This is the left half of the gear case in a motorised toy block, 20,000 a year, and it carries an output shaft, two gear pins and a small motor. From the output axis at the block's middle (x forward, y up, z right), the other half meets it at z = -2; the shaft has a 5.4 mm journal and a 6.3 mm shoulder at z = -10.25 that may push left with 50 N, and beyond z = -12.5 snap fingers turn with it inside a radius of 4.5; 1.5 mm pins stand at (-7.7, -7.1) and (0.7, -10.5) with left ends at z = -10 and -5.8, carrying a 14 mm gear from z = -6.5 and a 13.8 mm gear from z = -0.9. The motor stands upright on x = -7.7, z = -2, from y = 9.6 to 34.6, 20.1 mm across its round sides and 15.1 across flats that face fore and aft, with a 6.15 mm nose, a 10 mm tail, terminals at the upper front and a quarter of a watt to shed, while the shell leaves x = -16.6 to 9.4 and z = -14.5, with an 11.6 mm opening round the shaft. Two snap pockets of the shell reach in to z = -12.35, at y = -14.1 and 17.9 and forward of x = -6.4, and low ribs along its back place the case, with their faces at z = -11.95, y = -19.95 and y = 35.95.

Parting the case in the plane of the motor's axis makes each half an open tray: the motor and gears simply drop in, and a two-plate mould does the job. ABS serves as bearing too, since the greased shaft turns slowly.

The bore is 5.6 mm, for 0.2 mm of play, and 1.8 mm long. A thrust face stands 0.15 mm from the shoulder; 50 N on its ring of about 6.7 mm² gives 7.5 MPa. Outside, a collar with a 9.2 mm bore surrounds the snap fingers.

Ribs hold the motor by its round and its flats, and a bulkhead holds its nose. The floor has a window 11 mm wide that the can fills, standing 0.25 mm proud, so its heat does not have to cross the case wall. Another opening frees the terminals.

The boss of the forward pin is 9.6 mm tall and only 3.6 mm thick, so two ribs tie it to the walls. Two spigots, 4.4 mm across, line up the halves and hold 1.8 mm pilot holes for tapping screws.

The model, in build123d:

```python
"""Left gear case."""

import math
from build123d import *

DRAFT = 0.5
TAPER = math.tan(math.radians(DRAFT))
INSIDE_R = 0.3
LEAD_IN = 0.3
STANDING = (Align.CENTER, Align.CENTER, Align.MIN)
PITCH = 8
BRICK_GAP = 0.2
WALL = 1.4
ROOF = 1.2
COLUMNS = 4
WIDTH = COLUMNS * PITCH - BRICK_GAP
DEPTH = 33
SOCKET_DEPTH = 4.6
FLOOR_TOP = SOCKET_DEPTH + ROOF
AXIS_DEPTH = 22.4
SHAFT_D = 5.4
RUNNING_PLAY, END_PLAY = 0.2, 0.15
MOTOR_X, MOTOR_RISE, JOINT = -7.7, 9.6, -2  # the gear case parts in the plane of the motor's axis
MODULE = 0.5
PINION_TEETH = 10
WHEEL_TEETH = 26
LAST_PINION, OUTPUT_WHEEL = 12, 30
GEAR_END_PLAY = 0.1
CROWN_END_PLAY = 0.05
CROWN_BACK = JOINT - 4.5
MIDDLE_L = 4.5
THIRD_Z, FOURTH_Z, OUTPUT_ZS = 1.55, 3.7, (6.25, 10.25)  # the wheels' left faces, and both of the output wheel
SECOND_Z = FOURTH_Z - GEAR_END_PLAY - MIDDLE_L
PIN_D, PIN_L, PIN_PLAY, PIN_END_ROOM = 1.5, 20, 0.05, 0.3  # ISO 2338
SECOND_PIN_FROM = WIDTH / 2 - WALL - PIN_END_ROOM - PIN_L  # this pin passes through the right half, and the cover's wall keeps it in
MOTOR_D = 20.1
MOTOR_FLATS = 15.1
MOTOR_L = 25
NOSE_D = 6.15
TAIL_D = 10
CASE_HALF, CASE_WALL, CASE_FLOOR, CASE_PLAY = 11.8, 1, 1.2, 0.1
CASE_INSIDE = CASE_HALF - CASE_FLOOR
CASE_FRONT = DEPTH - ROOF - CASE_PLAY - AXIS_DEPTH
CASE_BACK = FLOOR_TOP + CASE_PLAY - AXIS_DEPTH
CASE_NECK = 2 * MOTOR_X - CASE_BACK
MOTOR_PLAY, NOSE_PLAY, MOTOR_END_ROOM, CASE_BOTTOM, CASE_STEP = 0.1, 0.05, 0.2, -19.8, 24
CASE_TOP = MOTOR_RISE + MOTOR_L + MOTOR_END_ROOM + CASE_WALL
CASE_NOSE_R, CASE_CORNER_R, CASE_TOP_R, CASE_STEP_R, CASE_EDGE_R = 8.5, 3.5, 1.5, 0.5, 0.8
CASE_BOSS_D, CASE_RIB_T = 6.4, 1.2
BULKHEAD_Y, CRADLE_YS = MOTOR_RISE - MOTOR_PLAY - CASE_RIB_T / 2, (13.5, 27)
WINDOW_FROM, WINDOW_HALF, CAN_WINDOW_W = 29, 7.3, 11
COLLAR_D, COLLAR_BORE, COLLAR_END, BEARING_END = 11.3, 9.2, 15.6, 12.2
THRUST_D, THRUST_FACE = 8.6, OUTPUT_ZS[1] + END_PLAY
PIN_BOSS_D, PIN_BOSS_CORE_D, PIN_BOSS_RIB_T = 3.6, 1.6, 1
SCREW_PILOT = 1.8
SCREW_WELL = 4.6
SPIGOT_D = 4.4
SPIGOT_H = 1.2
PILOT_DEPTH = 6.2
SCREW_SPOTS = [(CASE_BACK + CASE_CORNER_R, CASE_BOTTOM + CASE_CORNER_R), (CASE_FRONT - CASE_CORNER_R, CASE_STEP - CASE_CORNER_R)]


def polar(radius, angle):
    return Vector(radius, 0).rotate(Axis.Z, angle)


def direction(way):
    return math.degrees(math.atan2(way.Y, way.X))


def centres(pinion, wheel):
    return MODULE * (pinion + wheel) / 2


PIN_RADIUS = centres(LAST_PINION, OUTPUT_WHEEL)
CROWN_AT = Vector(MOTOR_X, -math.sqrt(PIN_RADIUS**2 - MOTOR_X**2))
SECOND_AT = polar(PIN_RADIUS, direction(CROWN_AT) + 2 * math.degrees(math.asin(centres(PINION_TEETH, WHEEL_TEETH) / (2 * PIN_RADIUS))))
PINS = [  # place, the left and right faces between which its gears run, the pin's left end
    (CROWN_AT, (CROWN_BACK - CROWN_END_PLAY, THIRD_Z + MIDDLE_L + GEAR_END_PLAY), -PIN_L / 2),
    (SECOND_AT, (SECOND_Z - GEAR_END_PLAY, THRUST_FACE), SECOND_PIN_FROM),
]


def level(z):
    return Plane.XY.offset(z)


def edges_at(builder, z):
    """The edges that lie flat at a height."""
    return [edge for edge in builder.edges() if all(abs((edge @ t).Z - z) < 1e-4 for t in (0, 0.5, 1))]


def case_outline(inset=0):
    """Wide round the gears and narrow along the motor; the hollow corner has a negative radius."""
    front, back, neck = CASE_FRONT - inset, CASE_BACK + inset, CASE_NECK - inset
    bottom, step, top = CASE_BOTTOM + inset, CASE_STEP - inset, CASE_TOP - inset
    corners = [((front, bottom), CASE_NOSE_R), ((front, step), CASE_CORNER_R), ((neck, step), -CASE_STEP_R), ((neck, top), CASE_TOP_R), ((back, top), CASE_TOP_R), ((back, bottom), CASE_CORNER_R)]
    with BuildSketch() as outline:
        Polygon(*[corner for corner, _ in corners], align=None)
        for corner, radius in corners:
            fillet(outline.vertices().sort_by_distance(corner)[0], abs(radius - inset))
    return outline.sketch


def make_case_blank(side):
    outline = case_outline()
    with BuildPart() as blank:
        with BuildSketch(level(JOINT)):
            add(outline)
        extrude(amount=side * CASE_HALF - JOINT, taper=DRAFT)
        fillet(edges_at(blank, side * CASE_HALF), CASE_EDGE_R)
        with BuildSketch(level(side * CASE_HALF)):
            Circle(COLLAR_D / 2)
        extrude(amount=side * (COLLAR_END - CASE_HALF), taper=DRAFT)
    return blank.part


def make_case_half(side):
    """What both halves of the gear case share; side is 1 for the right and -1 for the left."""
    blank, room, floor = make_case_blank(side), case_outline(CASE_WALL), level(side * CASE_INSIDE)
    with BuildPart() as half:
        add(blank)
        with BuildSketch(level(JOINT)):
            add(room)
        extrude(amount=side * CASE_INSIDE - JOINT, taper=DRAFT, mode=Mode.SUBTRACT)
        fillet(edges_at(half, side * CASE_INSIDE), INSIDE_R)
        # Plain bearing of the output shaft, between a thrust face and a collar in which the fingers of a plate turn
        with BuildSketch(floor):
            Circle(THRUST_D / 2)
        extrude(amount=side * (THRUST_FACE - CASE_INSIDE))
        with BuildSketch(level(side * COLLAR_END)):
            Circle(COLLAR_BORE / 2)
        extrude(amount=side * (BEARING_END - COLLAR_END), taper=DRAFT, mode=Mode.SUBTRACT)
        Hole((SHAFT_D + RUNNING_PLAY) / 2)
        # Bulkhead, cradle ribs and screw bosses
        with BuildSketch(floor):
            for y, front in ((BULKHEAD_Y, CASE_FRONT), (CRADLE_YS[0], CASE_FRONT), (CRADLE_YS[1], CASE_NECK)):
                with Locations(((front + CASE_BACK) / 2, y)):
                    Rectangle(front - CASE_BACK - CASE_WALL, CASE_RIB_T)
            with Locations(SCREW_SPOTS):
                Circle(CASE_BOSS_D / 2)
        extrude(amount=JOINT - side * CASE_INSIDE, taper=DRAFT)
        # Seats for the motor's nose, can and tail
        seat, flat, across = MOTOR_D / 2 + MOTOR_PLAY, MOTOR_FLATS / 2 + MOTOR_PLAY, Plane(origin=(MOTOR_X, 0, JOINT), x_dir=(1, 0, 0), z_dir=(0, 1, 0))
        for y in CRADLE_YS:
            with BuildSketch(across.offset(y)):
                Circle(seat)
                Polygon((flat + seat * TAPER, 0), (flat, seat), (-flat, seat), (-flat - seat * TAPER, 0), (-flat, -seat), (flat, -seat), align=None, mode=Mode.INTERSECT)
            extrude(amount=CASE_RIB_T, both=True, mode=Mode.SUBTRACT)
        for y, d in ((BULKHEAD_Y, NOSE_D + NOSE_PLAY), (CASE_TOP - CASE_WALL / 2, TAIL_D + MOTOR_PLAY)):
            with BuildSketch(across.offset(y)):
                Circle(d / 2)
            extrude(amount=CASE_WALL, both=True, mode=Mode.SUBTRACT)
        # Window for the motor's terminals
        with BuildSketch(level(JOINT)):
            with Locations((CASE_NECK, WINDOW_FROM)):
                Rectangle(4 * CASE_WALL, CASE_TOP - WINDOW_FROM + CASE_WALL, align=(Align.CENTER, Align.MIN))
        extrude(amount=side * WINDOW_HALF, taper=DRAFT, mode=Mode.SUBTRACT)
        # Bosses with holes for the gear pins; a deep boss is cored from outside
        for place, faces, pin_from in PINS:
            face, bottom = faces[side > 0], side * PIN_END_ROOM + pin_from + PIN_L * (side > 0)
            spare = CASE_HALF - side * bottom - CASE_WALL
            with BuildSketch(floor):
                with Locations(place):
                    Circle(PIN_BOSS_D / 2)
            extrude(amount=face - side * CASE_INSIDE, taper=DRAFT)
            if spare > CASE_WALL:
                with BuildSketch(level(side * CASE_HALF)):
                    with Locations(place):
                        Circle(PIN_BOSS_CORE_D / 2)
                extrude(amount=-side * spare, taper=DRAFT, mode=Mode.SUBTRACT)
            with BuildSketch(level(face)):
                with Locations(place):
                    Circle((PIN_D + PIN_PLAY) / 2)
            extrude(amount=bottom - face, mode=Mode.SUBTRACT)
            chamfer(half.edges().filter_by(GeomType.CIRCLE).sort_by_distance((place.X, place.Y, face))[0], LEAD_IN)
    return half.part


tray = make_case_half(-1)
with BuildPart() as half:
    add(tray)
    # Two ribs tie the tall boss of the second gear's pin to the walls
    with BuildSketch(level(-CASE_INSIDE)):
        for angle, reach in ((0, CASE_FRONT - SECOND_AT.X), (-90, SECOND_AT.Y - CASE_BOTTOM)):
            with Locations(Location(SECOND_AT + polar(PIN_BOSS_D / 3, angle), angle)):
                Rectangle(reach - PIN_BOSS_D / 3 - CASE_WALL / 2, PIN_BOSS_RIB_T, align=(Align.MIN, Align.CENTER))
    extrude(amount=CASE_INSIDE + JOINT, taper=DRAFT)
    # Window that the motor's can fills, and through which it sheds heat
    with BuildSketch(level(2 * INSIDE_R - CASE_INSIDE)):
        with Locations((MOTOR_X, MOTOR_RISE + MOTOR_L / 2)):
            Rectangle(CAN_WINDOW_W, MOTOR_L + 1.5 * MOTOR_PLAY)
    extrude(amount=-2 * CASE_FLOOR, taper=DRAFT, mode=Mode.SUBTRACT)
    # Spigots that enter the right half, with pilot holes for the screws
    with Locations([(x, y, JOINT) for x, y in SCREW_SPOTS]):
        Cylinder(SPIGOT_D / 2, SPIGOT_H, align=STANDING)
    chamfer(edges_at(half, JOINT + SPIGOT_H), LEAD_IN)
    with BuildSketch(level(-CASE_HALF)):
        with Locations(SCREW_SPOTS):
            Circle(SCREW_WELL / 2)
    extrude(amount=CASE_HALF + JOINT - PILOT_DEPTH, taper=DRAFT, mode=Mode.SUBTRACT)
    with BuildSketch(level(JOINT + SPIGOT_H)):
        with Locations(SCREW_SPOTS):
            Circle(SCREW_PILOT / 2)
    extrude(amount=-SPIGOT_H - PILOT_DEPTH, taper=DRAFT, mode=Mode.SUBTRACT)

result = half.part
```
